Between the elbow and the wrist of a small robot arm runs a straight member that also turns about its own length. Each end receives a bonded plug 22.8 mm in diameter, which enters 11 mm at the front and 16 mm at the rear, and the plugs' collars stand 113.5 mm apart. One M3 screw per plug fixes its angle: taking the front end as datum, these lie 5 mm and 105.5 mm back, on the same side. Wrist, tool and a 0.1 kg part bend the rear end with 0.5 N m, and the roll servo can twist the member with 2.5 N m at stall. Every gram here loads the elbow servo. It is used in a dry room, and 1,500 a year are needed.

Bending and twist both call for a closed round section, and drawn tube comes that way: 25 mm outside with a 1 mm wall, in 6063. A folded channel of the same sheet would twist far more.

The loads hardly trouble it. Bending gives 500 N mm / 435 mm³ = 1.1 MPa, and stalled twist about 2.9 MPa in shear; even four times as much beside a screw hole would be little. At 113.5 mm long it weighs about 23 g.

The 23 mm bore leaves 0.1 mm round each plug for the adhesive. The ends are sawn square, since they stop on the plugs' collars and so set the member's length. Two 3.2 mm holes, drilled through one wall in a jig, set the plugs' angles to each other. Nothing else is cut, so the piece needs only a saw, a drill, tumbling and anodising.

The part in CadQuery (millimetres):

```python
"""Forearm tube. Along +Z from its front end."""

import cadquery as cq

WRIST_Y = -170  # the wrist ahead of the elbow
TIE_HOLE = 3.2  # clears the plugs' M3 screws
BOX_FRONT = -18
SPINDLE_Y = BOX_FRONT - 2
TUBE_D, TUBE_WALL = 25, 1
COLLAR = 1  # the tube's ends stop on the plugs' collars
FORK_BACK = 34.5
TUBE_REAR, TUBE_FRONT = SPINDLE_Y - COLLAR, WRIST_Y + FORK_BACK + COLLAR
TUBE_SCREWS = (TUBE_FRONT + 5, TUBE_REAR - 8)  # on the underside
TUBE_L = TUBE_REAR - TUBE_FRONT

tube = (
    cq.Workplane("XY")
    .circle(TUBE_D / 2)
    .circle(TUBE_D / 2 - TUBE_WALL)
    .extrude(TUBE_L)
)
screw_holes = (
    cq.Workplane("XZ")
    .pushPoints([(0, y - TUBE_FRONT) for y in TUBE_SCREWS])
    .circle(TIE_HOLE / 2)
    .extrude(TUBE_D)
)

result = tube.cut(screw_holes)
```
